- Carries a time strip on the air valve of a solvent bottle cap, where the user can swing it into view. It must stay where it is left.
- Datum: the top of the valve's lid, z = 0, on the valve's axis.
- It holds on a round neck, 5.6 ± 0.05 across, from z = 0 to 1.25. Above is a hub 6.4 across with lugs 7.78 across, so it has to go on from the side, by hand, while the valve is still loose and held by its head. On the bottle, that push of some 46 N would break the valve's hollow foot.
- Below: a head 20.3 across from -2.5 to -12, then a stem 7 to 8 across down to -35.4. There the cap's round top begins, whose edge lies 5.8 to 21.4 from the axis, depending on the side.
- Beside the valve, 15.6 from its axis, a fitting 7.3 across rises from the cap's top to -27.8. In use a tube 3.2 across stands up out of it, past the clip.
- Strip: 19 × 41 × 0.5, self-adhesive, flat back. Its blister is centred 32.6 from the upper edge and is pressed once with 25 N, with a finger behind it. The valve must not take that force.
- The strip may not rise above the inlet's mouth at +7.6, nor anything reach further than 32 from the axis.
- Solvent vapour, 5 to 40 °C; 5,000 a year, thrown away with the valve.

A strip 41 long cannot stand up under a limit of 7.6, so it hangs. The clip is one plate, 1.1 thick, bent over the valve's head.

Its flat end is a fork. The mouth flares to guide the neck in, the throat is 5.0, so the jaws spring 0.3 a side, and the seat is 5.45. With 0.05 either way on both pieces, the seat is always 0.05 to 0.25 tight, and that friction holds the clip where it is swung. At 1.1 thick it has 0.15 of play in the 1.25 groove, so it can hardly cock.

The leg is 42.6 × 19.2, just over the strip's size. If it hung straight down, only 7 mm would be left between plate and stem. Leaning out 20° opens that to 18, enough for the finger that takes the 25 N, and the leg still ends within the 32 allowed. It swings clear of the fitting, but the tube stops it about 46° to either side, which leaves some 268° to swing through.

PP springs well and bears the vapour. Moulded in its angled form, with one wall thickness and no undercut, it needs no bending afterwards.

CAD program (build123d, mm):

```python
"""Indicator clip."""

from math import cos, radians, sin, sqrt, tan
from build123d import *

NECK_D = 5.6
CLIP_W, CLIP_T, CLIP_BACK, CLIP_REACH, CLIP_L, CLIP_LEAN = 19.2, 1.1, 4.2, 11.5, 42.6, 20
CLIP_BEND, CLIP_CORNER = 0.6, 2.5
JAW_GAP, JAW_FLARE, JAW_LEAD_IN = 5, 12, 0.8  # the jaws spring 0.3 a side to pass the lid's neck
JAW_D = 5.45
LEG = Plane((CLIP_REACH, 0, CLIP_T), x_dir=(0, 1, 0), z_dir=(cos(radians(CLIP_LEAN)), 0, sin(radians(CLIP_LEAN))))

knee, foot, heel = (LEG.from_local_coords(p) for p in ((0, 0, 0), (0, -CLIP_L, 0), (0, -CLIP_L, -CLIP_T)))
inside = CLIP_REACH - CLIP_T * tan(radians(45 - CLIP_LEAN / 2))
seat, gap = (NECK_D - JAW_D) / 2, JAW_GAP / 2
throat = seat - sqrt(JAW_D ** 2 - JAW_GAP ** 2) / 2
flare = gap + (CLIP_BACK + throat) * tan(radians(JAW_FLARE))
with BuildPart() as clip:
    with BuildSketch(Plane.XZ) as side:
        Polygon((-CLIP_BACK, 0), (inside, 0), *((p.X, p.Z) for p in (heel, foot, knee)), (-CLIP_BACK, CLIP_T), align=None)
        fillet(side.vertices().sort_by_distance((inside, 0))[0], CLIP_BEND)
        fillet(side.vertices().sort_by_distance((knee.X, knee.Z))[0], CLIP_BEND + CLIP_T)
    extrude(amount=CLIP_W / 2, both=True)
    ends = clip.edges().filter_by(lambda e: abs(e.length - CLIP_T) < 0.01)
    fillet(ends, CLIP_CORNER)
    with BuildSketch():
        with Locations((seat, 0)):
            Circle(JAW_D / 2)
        Polygon((throat, -gap), (throat, gap), (-CLIP_BACK, flare), (-CLIP_BACK, -flare), align=None)
    extrude(amount=CLIP_T, mode=Mode.SUBTRACT)
    mouth = clip.edges().filter_by(Axis.Z).group_by(Axis.X)[0].filter_by_position(Axis.Y, -JAW_GAP, JAW_GAP)
    fillet(mouth, JAW_LEAD_IN)

result = clip.part
```
